The wooden handle of a coffee mill's crank spins on this pin. Datum: the top face of the crank arm, on the pin's axis.

- **Arm:** 3 mm steel with a 5.5 mm hole, countersunk at 90 degrees to 7.5 mm on the underside. Nothing may stand out below.
- **Handle:** 36.5 mm high with a 7.5 mm bore right through. It has to spin freely, also when the wood swells or shrinks, and never come off.
- **Above the handle:** up to 20 mm of room, but the palm rests there.

The worst case is a jam: 60 N sideways, possibly at the very top of the handle, with 40 N downwards. Kitchen air and damp hands. We fit 10,000 a year and want no loose fasteners.

The pin is one piece, riveted into the arm, so there is no thread to work loose. That needs ductile steel, C10C, and a shape that grows in steps suits cold heading at 10,000 a year. Nickel plating keeps off rust.

The shank is 7 mm thick, 0.5 mm under the handle's bore, and 37.2 mm long, which leaves about 0.75 mm of end play. The head is 9 mm across, wider than the bore, and domed to 3.3 mm for the palm.

Below the shank a 5.3 mm tail goes through the arm. The step between them rests on the arm's top face and fixes the end play, however hard the tail is riveted. The tail fills the countersink flush with the underside.

The tail is the weakest section. With 60 N at the handle's top, 60 x 36.5 = 2,190 N mm over 14.6 mm³ gives 150 MPa, without counting the help of the shoulder.

CAD program (CadQuery, mm):

```python
"""Knob pin. As riveted, flush in the countersink of the arm."""

import math

import cadquery as cq

ARM_T = 3
KNOB_H = 36.5
PIN_HEAD, PIN_HEAD_H = 9, 3.3
PIN_D = 7
PIN_TAIL = 5.3
PIN_SINK = 7.5
KNOB_PLAY = 0.7

neck, sink = KNOB_H + KNOB_PLAY, (PIN_SINK - PIN_TAIL) / 2
top = neck + PIN_HEAD_H
dome_r = ((PIN_HEAD / 2) ** 2 + PIN_HEAD_H ** 2) / (2 * PIN_HEAD_H)
half = math.asin(PIN_HEAD / 2 / dome_r) / 2

result = (
    cq.Workplane("XZ")
    .moveTo(0, -ARM_T)
    .lineTo(PIN_SINK / 2, -ARM_T)
    .lineTo(PIN_TAIL / 2, sink - ARM_T)
    .lineTo(PIN_TAIL / 2, 0)
    .lineTo(PIN_D / 2, 0)
    .lineTo(PIN_D / 2, neck)
    .lineTo(PIN_HEAD / 2, neck)
    .threePointArc((dome_r * math.sin(half), top - dome_r * (1 - math.cos(half))), (0, top))
    .close()
    .revolve(360, (0, 0, 0), (0, 1, 0))
)
```
